Wanted: the spring for one joint of a pipe crawler, which folds the joint and so presses its wheels on the wall. Twenty a year, working in water.

The joint moves between −100° and +50°. The spring must push it toward −100° everywhere, with about 1.0 N m at −30° and still 0.6 N m at −87°, so that the grip changes little with the bore.

It lives between a 9.9 mm core and a 22.5 mm bore, and has 14.2 mm of length. The core has a slit 1 mm wide, open from radius 3.5 outward. The bore has a 2.2 mm hole along it, centred at radius 12.1, that breaks into the bore. The ends have to hook into these without fasteners. Expect about 14° of lost motion there. The core can be wound up in steps of 15° after assembly, so the spring may go in slack.

0.4 N m less over 57° of travel asks for about 7 N mm per degree and a lot of wind-up. A flat spiral does this in the room given.

I use strip of 17-7PH stainless steel, 14 mm wide and 0.75 mm thick, in five turns from a mean radius of 5.8 to 10.7 mm, about 260 mm long. The rate E·b·t³/(12·L) is close to 6.5 N mm per degree. Set slack at −195°, and less 14° of play, it gives 0.98 N m at −30° and 0.61 N m at −87°. The program draws the spring as it sits at −68°, already wound up by 127°. There the turns sit 0.98 mm apart, so they are 0.23 mm clear of each other; by +50° the gaps shrink to about 0.1 mm or less, and some turns will rub. The same length of strip must be coiled to about 4.7 turns when free, not to the five drawn: coiled as drawn and wound for the same torque, it would lie solid on the core before +50°.

The worst case is +50°, with 1.5 N m: 6M/(b·t²) is about 1,140 MPa. Local bending will be higher, about 1,460 MPa on the inside of the tangs' bends. Hard 301 strip of 1,700 MPa would bear this in the coil, but the ends rule it out.

Both ends turn into radial tangs, with an inside bend radius just over one thickness. Hard strip would crack there, and ends of 301 annealed for bending would be too weak: 1.5 N m puts the same 1,140 MPa on them, and annealed 301 yields near 300 MPa. At that stress the whole section gives at b·t²/4 × 300 MPa, or 0.6 N m. Forming hardens the bends, but not surely enough, and each step of the core that made up lost torque would load them again.

So the spring is coiled and bent from annealed 17-7PH, and then hardened as a whole to condition RH950: 955 °C, −73 °C and 510 °C. This also relieves the stress of coiling. Ends and coil alike then yield at 1,310 MPa or more, 15% above the 1,140, and the whole section gives only near 2.6 N m. The inside of the bends may still take a slight set. So each spring is wound to +50° once and its torque measured at −30°, and what is lost is made up with steps of the core.

Hardened like this, 17-7PH rusts more readily than 301, and in salt water it can crack under lasting load. The joints must be rinsed with fresh water and dried after work.

The part in CadQuery (millimetres):

```python
"""Rear spring, drawn wound up, as it sits at a fold of -68 degrees; free, it has about 4.7 turns."""

from math import asin, copysign, cos, degrees, radians, sin, tan
import cadquery as cq

SLOPES = [-13.5, 46.5, -46.5, 34, -34, 17]  # head, links 1 to 4 and tail against the floor
DIAL_STEP = 15
STRIP_W, SPRING_Z, COIL_IN, COIL_OUT = 14, -16.1, 5.8, 10.7  # spiral springs of 17-7PH strip, coiled and bent soft, then hardened to RH950: yield 1310 MPa or more
TANG_R = 1.15
TANG_IN = 3.6
TANG_OUT = 13.05
TANG_AT = 120
STRIP_T, SPRING_TURNS = [0.6, 0.75, 0.75, 0.75, 0.6], [6, 5, 5, 5, 6]  # 2.75 N mm a degree at head and tail, 6.5 between
SPRING_FREE = [210, -195, 190, -195, 113]  # fold at which each coil is slack, well beyond its range; the tangs' play takes up about 14 degrees of it


FOLDS = [b - a for a, b in zip(SLOPES, SLOPES[1:])]


def spring_coil(joint):
    """Hand, the angle of the arbor's slit, and the angle from there to the barrel's hole, as the spring sits."""
    hand, end = -1 if SPRING_FREE[joint] > 0 else 1, TANG_AT + FOLDS[joint]
    start = DIAL_STEP * round((end - hand * 360 * SPRING_TURNS[joint]) / DIAL_STEP)
    return hand, start, abs(end - start)


def spring_path(joint):
    """The inner tang's length, the bends as (angle, radius), and the outer tang's length; between the first and last, the coil grows by half turns."""
    hand, _, run = spring_coil(joint)
    lead_in, lead_out = degrees(asin(TANG_R / (COIL_IN - TANG_R))), degrees(asin(TANG_R / (COIL_OUT + TANG_R)))
    steps = 2 * SPRING_TURNS[joint]
    rest = (run - lead_in - lead_out - 180 * (steps - 1)) / 2
    coil = [(180 if 0 < k < steps else rest, COIL_IN + (COIL_OUT - COIL_IN) * k / steps) for k in range(steps + 1)]
    bends = [(hand * angle, r) for angle, r in ((90 + lead_in, TANG_R), *coil, (lead_out - 90, TANG_R))]
    return TANG_R / tan(radians(lead_in)) - TANG_IN, bends, TANG_OUT - TANG_R / tan(radians(lead_out))


def strip_face(inner, bends, outer, left):
    """Points along one face of the strip: the inner tang's ends, the middle and end of each bend, and the outer tang's tip."""
    x, y, heading = TANG_IN + inner, left, 0
    points = [(TANG_IN, left), (x, y)]
    for angle, r in bends:
        radius = copysign(r, angle) - left
        before = radians(heading)
        for turn in (angle / 2, angle):
            after = radians(heading + turn)
            points.append((x + radius * (sin(after) - sin(before)), y + radius * (cos(before) - cos(after))))
        x, y = points[-1]
        heading += angle
    points.append((x + outer * cos(radians(heading)), y + outer * sin(radians(heading))))
    return points


def draw_face(profile, points):
    """Tang, bends and tang, from the first point on; it runs either way."""
    profile = profile.lineTo(*points[1])
    for middle, end in zip(points[2:-1:2], points[3:-1:2]):
        profile = profile.threePointArc(middle, end)
    return profile.lineTo(*points[-1])


joint = 3

(inner, bends, outer), start, half = spring_path(joint), spring_coil(joint)[1], STRIP_T[joint] / 2
faces = [strip_face(inner, bends, outer, left) for left in (-half, half)]

profile = cq.Workplane("XY", origin=(0, 0, SPRING_Z)).moveTo(*faces[0][0])
profile = draw_face(profile, faces[0]).lineTo(*faces[1][-1])
profile = draw_face(profile, faces[1][::-1]).close()
spring = profile.extrude(STRIP_W).rotate((0, 0, 0), (0, 0, 1), start)

result = spring
```
